- Job: the fixed column of a folding stool. A height post slides inside it, the legs' collar is fixed round it, and a slider that opens the legs runs on its outside.
- Datum: the top end; angles run round the axis.
- Inside: a sleeve 24.6 mm across fills the top 64 mm, and a guide ring 24.7 mm across slides below it.
- Collar: bore 27.94 mm, with a 0.5 mm chamfer at its lower end, pressed on from above. It sits from 11 to 31 mm down and needs a shoulder under it.
- Sleeve's round pip, 8.6 mm: 21 mm down, at 0°. A 3 mm pin: 27 mm down, at 120°.
- Slider: its bare bore is 30.6 mm and it goes on from below; a liner with a 28.2 mm bore is fitted afterwards. The liner's underside must stop 232 mm down.
- The floor is 280 mm down; stay 20 mm clear of it.
- Bending: up to 150 N·m. Sweat and damp.
- 20,000 a year.

Stock steel tube, 28 mm across with a 1.5 mm wall, gives a 25 mm bore: 0.3 to 0.4 mm of play for the guides and 0.06 mm of press for the collar. If the plain tube took the whole 150 N·m it would see 150,000/785 = 191 MPa, against 235 for S235.

Both stops are beads pressed out of the wall, so nothing is welded on. The upper one is 7 mm wide and 34 mm across, and the collar seats on it. The lower one is 30 mm across: the bare slider passes it with 0.6 mm to spare, but with its liner fitted it can't. That lets the tube be beaded first and chromed last, with no forming to crack the plating.

A 9 mm hole takes the pip and a 3 mm hole the pin. At 258 mm long, the tube ends 22 mm above the floor. The upper bead is the weak spot under off-centre load and has to be tested.

The part in CadQuery (millimetres):

```python
"""Outer tube.

The solid stands on its lower end, at z = 0; the top end, the brief's datum, is at z = 258.
The values named _z are heights from the seat's underside, 66 mm above the top end.
"""

from math import cos, radians, sin
import cadquery as cq

tube_d, tube_end_z = 28, -324
tube_wall, tube_top_z = 1.5, -66
upper_bead, lower_bead, lower_bead_z = (7, 3), (10, 1), -302.5  # width, height
pip_hole = 9
collar_z = -97
pin_at = 120
pin_z = -93
pin_d = 3
lock_z = -87

tube_holes = [(0, lock_z - tube_end_z, pip_hole), (pin_at, pin_z - tube_end_z, pin_d)]


def radial(angle, z):
    """A plane whose normal points away from the column."""
    normal = (cos(radians(angle)), sin(radians(angle)), 0)
    return cq.Plane(origin=(0, 0, z), xDir=(0, 0, -1), normal=normal)


def beaded(r, wall, length, beads):
    """The half section of a tube that stands on z = 0, with beads (from, width, height) pressed out of its wall."""
    section = cq.Workplane("XZ").moveTo(r - wall, 0).lineTo(r, 0)
    for z, width, height in beads:
        section = section.lineTo(r, z).threePointArc((r + height, z + width / 2), (r, z + width))
    section = section.lineTo(r, length).lineTo(r - wall, length)
    for z, width, height in reversed(beads):
        x, rim = r - wall, height / 4
        section = section.lineTo(x, z + width - rim).threePointArc(
            (x + height + rim / 4, z + width / 2), (x, z + rim)
        )
    return section.close()


beads = [
    (lower_bead_z - lower_bead[0] / 2 - tube_end_z, *lower_bead),
    (collar_z + 0.1 - upper_bead[0] - tube_end_z, *upper_bead),  # the upper one meets the collar's chamfer
]
tube = beaded(tube_d / 2, tube_wall, tube_top_z - tube_end_z, beads).revolve(360, (0, 0, 0), (0, 1, 0))
for angle, z, d in tube_holes:
    tube = tube.cut(cq.Workplane(radial(angle, z)).circle(d / 2).extrude(tube_d / 2 + 0.1))

result = tube
```
